- The only tool a hand riveter's user needs; it is carried on the riveter. One each, 100,000 a year.
- Nosepieces: hexagon 10 mm across flats, 2.5 mm high. Three spares sit in a row, 15.8 mm apart, and each must turn without touching its neighbours.
- Jaw-case screw: slot 1.8 mm wide and 1.8 deep across a 14 mm head, with a 4.5 mm hole in the middle.
- Stowage, x measured along the handle from the riveter's nose axis: a soft slot runs from x = 186.5 to 212. It is 9.4 × 1.3 mm at its closed end and widens slightly toward its mouth. It should pinch the wrench, which must pull out by hand.
- In front of the slot the wrench lies between the two grips, with about 14 mm from grip to grip when shut. Nothing may reach forward of x = 140.
- Hand-tight torque only; damp vans.

One strip can do both jobs: a ring at one end for the hexagons, a tab at the other for the slotted screw. It is stamped from 1.5 mm C45 in a progressive die, hardened so the hexagon's corners last, and nickel plated.

The ring has a 10.2 mm hexagon and is 17 mm across. Spares stand 15.8 mm apart and their corners reach 5.8 mm, so the ring clears the next one by 1.5 mm.

The tab is 9.6 mm wide, which spans the screw's 4.5 mm hole with 2.5 mm of drive on each side, and its 1.5 mm thickness enters the 1.8 mm slot. It is also slightly larger than the closed end of the stowage slot, and that is what pinches it.

Shoulders 11.6 mm wide stop the tab at the slot's mouth. From there the wrench reaches forward to x = 142.5, inside the limit. A 2.8 mm crank sets the ring off from the shank. The 3 mm hole is the die's pilot.

The part in CadQuery (millimetres):

```python
"""Wrench."""

from math import cos, radians, tan
import cadquery as cq

SHEATH_X = 186.5
WRENCH_AT, WRENCH_SHEET, WRENCH_BEND, CRANK, CRANK_X, CRANK_ANGLE = (151, -15.5), 1.5, 2.5, 2.8, 17, 20
RING_R, NECK_HALF, SHANK_HALF = 8.5, 3.8, 5.8
RING_HEX, TAB_HALF, WRENCH_LENGTH, PILOT_X, PILOT_D = 10.2, 4.8, 60, 42, 3  # the ring fits the nosepieces, the tab the case screw
TAB_X = SHEATH_X - WRENCH_AT[0]


def mirrored(corners):
    """The corners of one side, and those of the other."""
    return corners + [(x, -y, r) for x, y, r in reversed(corners)]


def wrench_side():
    """One side of the wrench, its ring at the origin."""
    return [(-RING_R, RING_R, RING_R - 0.1), (3.5, RING_R, RING_R - 0.1), (8.2, NECK_HALF, 2), (14, SHANK_HALF, 5),
            (TAB_X - 3, SHANK_HALF, 2), (TAB_X, TAB_HALF, 2), (WRENCH_LENGTH, TAB_HALF, 1)]


# the cranked strip
half = WRENCH_SHEET / 2
shift = half * tan(radians(CRANK_ANGLE / 2))  # of the bends' corners, from the middle of the sheet to its faces
crank_end = CRANK_X + CRANK / tan(radians(CRANK_ANGLE))
bends = [
    (CRANK_X + shift, CRANK + half, WRENCH_BEND + WRENCH_SHEET),
    (crank_end + shift, half, WRENCH_BEND),
    (crank_end - shift, -half, WRENCH_BEND + WRENCH_SHEET),
    (CRANK_X - shift, CRANK - half, WRENCH_BEND),
]
strip = (
    cq.Workplane("XZ", origin=(0, RING_R + 1, 0))
    .polyline([
        (-RING_R - 1, CRANK + half),
        bends[0][:2],
        bends[1][:2],
        (WRENCH_LENGTH + 1, half),
        (WRENCH_LENGTH + 1, -half),
        bends[2][:2],
        bends[3][:2],
        (-RING_R - 1, CRANK - half),
    ])
    .close()
    .extrude(2 * (RING_R + 1))
)
for x, z, r in bends:
    strip = strip.edges(cq.selectors.NearestToPointSelector((x, 0, z))).fillet(r)

# the outline, with the ring's hexagon and the pilot hole
corners = mirrored(wrench_side())
outline = (
    cq.Workplane("XY", origin=(0, 0, -2 * CRANK))
    .polyline([c[:2] for c in corners])
    .close()
    .extrude(4 * CRANK)
)
for x, y, r in corners:
    outline = outline.edges(cq.selectors.NearestToPointSelector((x, y, 0))).fillet(r)
openings = (
    cq.Workplane("XY", origin=(0, 0, -3 * CRANK))
    .polygon(6, RING_HEX / cos(radians(30)))
    .moveTo(PILOT_X, 0)
    .circle(PILOT_D / 2)
    .extrude(6 * CRANK)
)

result = strip.intersect(outline.cut(openings))
```
